- Left-hand rail, seen from the front, on which a pizza box slides under a drone. 3,000 a year.
- Datum: outer lower corner of the rail, midway between its two hooks; x towards the box, y to the rear, z up.
- Two hooks, 14 mm wide, carry it at y = ±178. Their lips support it from below out to x = 16; their walls stand at x = 0, with 3.1 mm rivet holes at z = 8.
- The box is 400 mm square and 45 mm high, centred at y = 0. It needs 2 mm of side play and 1 mm at the front.
- It is pushed in from the rear, off the ground, which lies at z = -7.
- The rail must stop the box in front and guide it in behind.
- Load: 15 N in flight, 29 N in a hard landing.
- The ramp may touch the ground and must spring back.

The rail spans 356 mm between hooks. A flat strip this thin would sag hopelessly: 18 mm of 0.61 mm sheet has a second moment of 0.34 mm⁴. Turning up a 13 mm wall makes it about 280 mm⁴. Such an angle also bends sideways under a downward load; with that counted, 29 N spread along the span gives some 60 MPa at the wall's top, which spring-hard 301 bears easily. The wall also guides the box's side.

One blank does the rest. In front, a tab bent up 13 mm stops the box at y = -201. Behind, the floor runs on as a ramp, 9° down, to 0.2 mm above the ground, so the box rides up without being lifted. The wall's rear end flares out by 25° to catch a box that comes in askew.

Spring-hard 301 lets the ramp give when it touches and return. Laser cutting needs no tool, which suits a handed part at 3,000 a year. The bends have a 2.5 mm inner radius, with the wall cut free where ramp and stop begin. Exposed corners are rounded to 3 mm. That includes the wall's front upper corner, at y = -190: it stands 5 mm clear of the hook, where a hand would meet it if it were left square. Two 3.2 mm holes take the rivets.

The model, in build123d:

```python
"""Left runner."""

from math import cos, radians, sin
from build123d import *

M3_CLOSE = 3.2
BOX = 400
CARD = 1.5
BOX_END_PLAY = 1
HOOK_Y = 178
HOOK_WALL = 4
SOLE = 3
RUNNER, RUNNER_BEND, RUNNER_WIDTH, RUNNER_WALL, RUNNER_RIVET, RUNNER_END, RUNNER_RELIEF = 0.61, 2.5, 18, 13, 8, 190, 0.7
RAMP_ANGLE, RAMP_TIP, FLARE_ANGLE, FLARE = 9, 0.2, 25, 15
RUNNER_STOP, RAMP_START, FLARE_START = -BOX / 2 - BOX_END_PLAY - RUNNER / 2, BOX / 2 - 2 * CARD, RUNNER_END + 4
RAMP = (SOLE + HOOK_WALL - RAMP_TIP) / sin(radians(RAMP_ANGLE))


def polar(r, angle):
    return r * cos(radians(angle)), r * sin(radians(angle))


def bent_strip(thickness, radius, *corners):
    """A bent sheet seen on its edge, from the corners of its middle line and its inner radius."""
    with BuildSketch(mode=Mode.PRIVATE) as edge:
        with BuildLine():
            FilletPolyline(*corners, radius=radius + thickness / 2)
        trace(line_width=thickness)
    return edge.sketch


hand = -1

out, middle = RUNNER_BEND + RUNNER, RUNNER / 2
free = out + RUNNER_RELIEF
ramp, flare = polar(RAMP, -RAMP_ANGLE), polar(FLARE, 90 - FLARE_ANGLE)
with BuildPart() as runner:
    with BuildSketch(Plane.XZ):
        add(bent_strip(RUNNER, RUNNER_BEND, (-RUNNER_WIDTH, middle), (-middle, middle), (-middle, RUNNER_WALL)))
    extrude(amount=RUNNER_END, both=True)
    with BuildSketch(Plane.YZ.offset(-RUNNER_WIDTH)):
        add(bent_strip(RUNNER, RUNNER_BEND, (RUNNER_STOP, RUNNER_WALL), (RUNNER_STOP, middle), (RAMP_START, middle), (RAMP_START + ramp[0], middle + ramp[1])))
    extrude(amount=RUNNER_WIDTH - free, dir=(1, 0, 0))
    with BuildSketch(Plane.XY.offset(free)):
        add(bent_strip(RUNNER, RUNNER_BEND, (-middle, 0), (-middle, FLARE_START), (flare[0] - middle, FLARE_START + flare[1])))
    extrude(amount=RUNNER_WALL - free, dir=(0, 0, 1))
    edgewise = runner.edges().filter_by(lambda edge: abs(edge.length - RUNNER) < 0.001)
    front = edgewise.filter_by_position(Axis.Y, -BOX, -RUNNER_END + 1).group_by(Axis.Z)[-1]
    fillet(front + edgewise.filter_by_position(Axis.Y, RAMP_START + 1, BOX), 3)
    with Locations(*[Pos(0, y, RUNNER_RIVET) * Rot(0, 90, 0) for y in (-HOOK_Y, HOOK_Y)]):
        Hole(M3_CLOSE / 2)
    if hand < 0:
        mirror(about=Plane.YZ, mode=Mode.REPLACE)

result = runner.part
```
